Please design a small shield for the back of each finger's first bone, and of the thumb's, just below the middle joint. Datum: that joint's pin; X along it, Z toward the fingertip, −Y the back of the hand.

The shield lies on a flat at y −8. Below the joint the bone narrows from 18 mm wide at z −7 to 11 mm at z −18, and the shield should cover most of that change. The bone has a pocket 5.3 mm square and 3.5 deep, centred at x −1.5, z −13.2. One 2.2 × 6.5 mm thread-forming screw comes through it from the palm side, with its head bearing at y −3.

Above z 0 the next link has a cover of its own. That link also has a heel, 9.4 mm wide, which sweeps a 9.0 mm radius about the pin as the finger bends.

It takes knocks but no working load. Five a hand make 250 a year.

One screw would let the shield turn, so a 5 mm square peg goes into the pocket with 0.15 mm of play a side. The screw runs up its middle, and no head shows on the back.

The outline is a pentagon, about 21.5 mm wide, with its flat edge just under the joint and its point toward the wrist. It is as wide as the bone at z −7, widest near z −13, and closes to its point below that.

PA12 printing makes plate and peg in one piece without a mould, and the painted nylon stands up to knocks.

The plate is 3.5 mm thick. The peg is 3.2 mm long, 0.3 mm less than the pocket is deep: with no room at its end, a print that comes out slightly long would hold the plate off its flat. The 1.7 mm pilot hole runs 5.3 mm deep and stops 1.4 mm short of the outer face, and the screw takes 4.7 mm of thread.

The heel reaches 9.0 mm from the pin, but the plate's inner face is at 8. A hollow of 9.3 mm radius and 12 mm width lets it pass, with 1.3 mm a side. A 10 mm hollow would leave only 0.3 mm a side, and the peg's play lets the shield turn 3.5°, which moves its flat edge 0.8 mm sideways. Corners are rounded to 1.6 mm, and the outer rim is bevelled by 1.2.

The flat edge is cut back to z −1, which leaves 1 mm to the next link's cover when the finger is straight. The peg's play lets the edge rise 0.15 mm, and a turn of 3.5° lifts one corner by 0.4 mm. With a gap of only 0.1 mm, the two covers could meet before the finger is straight, and the shield would carry load.

The model, in FreeCAD:

```python
"""Pentagon."""

import math
import FreeCAD as App
import Part
from FreeCAD import Vector

HEEL_ROOM_R, HEEL_ROOM_W = 9.3, 12  # the heel is 9.4 wide, and the peg's play lets the plate turn
BACK_Y = -8  # the face of a link that its plate lies on
PENTAGON_R = 11.6
PENTAGON_TOP = -1  # the flat edge, clear of the next link's cover
PENTAGON_T = 3.5
PENTAGON_BEVEL = 1.2
PEG_W, PEG_H, PEG_X, PEG_Z = 5, 3.2, -1.5, -13.2  # its pocket is 3.5 deep
PILOT_D = 1.7


def polar(r, angle):
    return r * math.cos(math.radians(angle)), r * math.sin(math.radians(angle))


def block(x, y, z):
    size = [abs(b - a) for a, b in (x, y, z)]
    return Part.makeBox(*size, Vector(min(x), min(y), min(z)))


def rod(start, end, d):
    way = Vector(*end) - Vector(*start)
    return Part.makeCylinder(d / 2, way.Length, Vector(*start), way)


def pentagon_outline(radius):
    """Point toward the wrist; the upper edge lies 0.1 under the middle joint's axis, before it is cut back."""
    centre = -PENTAGON_R * math.cos(math.radians(36)) - 0.1
    return [(x, centre + z) for x, z in (polar(radius, -90 + 72 * k) for k in range(5))]


def heel_room(z):
    """A hollow in a plate's inner face, for the heel that swings about a pin at height z."""
    return rod((-HEEL_ROOM_W / 2, 0, z), (HEEL_ROOM_W / 2, 0, z), 2 * HEEL_ROOM_R)


outline = [Vector(x, BACK_Y, z) for x, z in pentagon_outline(PENTAGON_R)]
plate = Part.Face(Part.makePolygon(outline + outline[:1])).extrude(Vector(0, -PENTAGON_T, 0))
plate = plate.cut(block((-PENTAGON_R, PENTAGON_R), (BACK_Y - PENTAGON_T, BACK_Y), (PENTAGON_TOP, PENTAGON_TOP + PENTAGON_R)))
plate = plate.makeFillet(1.6, [e for e in plate.Edges if e.BoundBox.YLength > PENTAGON_T / 2])
plate = plate.makeChamfer(PENTAGON_BEVEL, [e for e in plate.Edges if e.BoundBox.YMax < BACK_Y - PENTAGON_T + 0.01])

peg = block((PEG_X - PEG_W / 2, PEG_X + PEG_W / 2), (BACK_Y, BACK_Y + PEG_H), (PEG_Z - PEG_W / 2, PEG_Z + PEG_W / 2))
peg = peg.makeChamfer(0.3, [e for e in peg.Edges if e.BoundBox.YMin > BACK_Y + PEG_H - 0.01])
plate = plate.fuse(peg).removeSplitter()

plate = plate.cut(rod((PEG_X, BACK_Y + PEG_H, PEG_Z), (PEG_X, BACK_Y - 2.1, PEG_Z), PILOT_D))
plate = plate.cut(heel_room(0))

result = plate
Part.show(result)
```
